- Keeps fingers and spatter away from sliding electrical contacts under a turning plate.
- Stands on a fixed square deck, 500 mm wide with corners clipped 28 mm, and is welded to it. Datum: deck top and turning axis.
- The plate above is 600 mm across, its underside 31 mm over the deck. It turns and must not be touched.
- Contact parts inside reach out to 244 mm radius.
- Fixture screws under the plate sweep from 270 mm radius outward.
- No opening may be higher than 4 mm (ISO 13857).
- Water that gets in must run off the deck.
- Only stray knocks as load; 200 a year.

The ring has to fit between 244 mm, where the contact parts end, and 250 mm, where the deck's sides do. A strip of 3 mm S235, rolled to 498 mm outside, stands at 246 to 249 mm radius: 2 mm outside the contact parts, and 21 mm inside the sweeping screws.

Its height follows from the gap: 31 less the permitted 4 gives 27 mm. The slot left under the plate keeps fingers out and still lets the plate turn free.

Four notches in the lower edge, 20 mm wide and also 4 mm high, drain the deck. They point at its corners, where there is deck left outside the ring for the water to run over.

The strip is laser-cut with its notches, rolled, closed by one weld, and painted with the housing.

The part in OpenSCAD (millimetres):

```openscad
// Guard ring.

$fn = 360;

TUBE_H = 100;
FOOT_T = 20;
PAD_T = 16;
BASE_T = 16;
BODY_H = 450;
TOP = 500;
TOP_T = 16;
Z_PAD = FOOT_T + TUBE_H;
Z_BASE = Z_PAD + PAD_T;
Z_BODY = Z_BASE + BASE_T;
Z_TOP = Z_BODY + BODY_H;
Z_DECK = Z_TOP + TOP_T;
Z_TABLE = 665;
TABLE_T = 16;
Z_UNDERSIDE = Z_TABLE - TABLE_T;
GUARD_D = TOP - 2;
GUARD_T = 3;
GUARD_GAP = 4;  // the gap under the faceplate is a slot that no finger enters (ISO 13857)
GUARD_H = Z_UNDERSIDE - GUARD_GAP - Z_DECK;
GUARD_DRAIN = [20, GUARD_GAP];
GUARD_DRAINS = 4;  // notches toward the deck's corners
eps = 0.01;

// A plain ring.
module band(bore, d, z0, z1) {
    rotate_extrude()
        translate([bore / 2, z0])
            square([(d - bore) / 2, z1 - z0]);
}

difference() {
    band(GUARD_D - 2 * GUARD_T, GUARD_D, 0, GUARD_H);
    for (i = [0 : GUARD_DRAINS - 1])
        rotate([0, 0, (180 + i * 360) / GUARD_DRAINS])
            translate([GUARD_D / 2 - 2 * GUARD_T, -GUARD_DRAIN[0] / 2, -eps])
                cube([4 * GUARD_T, GUARD_DRAIN[0], GUARD_DRAIN[1] + eps]);
}
```
